- The load-bearing core of a display figure's forearm, which is posed by hand.
- Datum: the elbow's pivot.
- The elbow is an M8 bolt with a 25 mm friction washer on one face and a 23 mm disc spring on the other. The link turns on the bolt.
- A hardened 8 mm stop pin sits in this link, 17 mm from the pivot toward the wrist. It runs in a slot of the upper arm.
- The hand is held by an M5 screw, 208 mm from the pivot.
- Foam and a sleeve cover it; the sleeve is at least 50 mm across.
- Load: 80 N at the wrist from any side, also against the stop.
- Quantity: 80 a year, the same piece for both arms.

A flat plate gives the friction washer a true face and costs one laser cut, so the link is 6 mm S355, zinc-plated.

At the elbow it is 34 mm wide, to seat the whole washer. It tapers to 22 mm at 40 from the pivot and to 18 at the wrist, as the bending falls off.

The worst case is a sideways pull, across the thin direction. At the stop pin's hole about 21 mm of width remains, so 80 x 191 = 15.3 N·m gives 122 MPa. Yield is 355. Against the stop, the pin sees 80 x 208 / 17 = 980 N.

The pivot hole is 8.3 mm, to turn freely. The pin's hole is reamed to 7.98 for a press fit and clears the washer by 0.5 mm. The wrist hole is 5.5.

The part in CadQuery (millimetres):

```python
"""Forearm bone."""

import cadquery as cq

FOREARM = 234
WRIST_SCREW = 26
BRACKET = 6
BONE_HALF = 17
PIVOT_HOLE = 8.3
STOP_R = 17
STOP_PIN = (8, 12)
STOP_HOLE = STOP_PIN[0] - 0.02
FORE_BONE = [(0, BONE_HALF), (40, 11), (FOREARM - WRIST_SCREW, 9)]      # from the elbow, half width

wrist, half = FORE_BONE[-1]
bone = (
    cq.Workplane("XY")
    .polyline([(x, -y) for x, y in FORE_BONE] + FORE_BONE[::-1])
    .close()
    .extrude(BRACKET)
)
for x, outside, d in ((0, BONE_HALF, PIVOT_HOLE), (wrist, half, 5.5)):
    bone = (
        bone.moveTo(x, 0).circle(outside).extrude(BRACKET)
        .moveTo(x, 0).circle(d / 2).cutThruAll()
    )
bone = bone.moveTo(STOP_R, 0).circle(STOP_HOLE / 2).cutThruAll()

result = bone
```
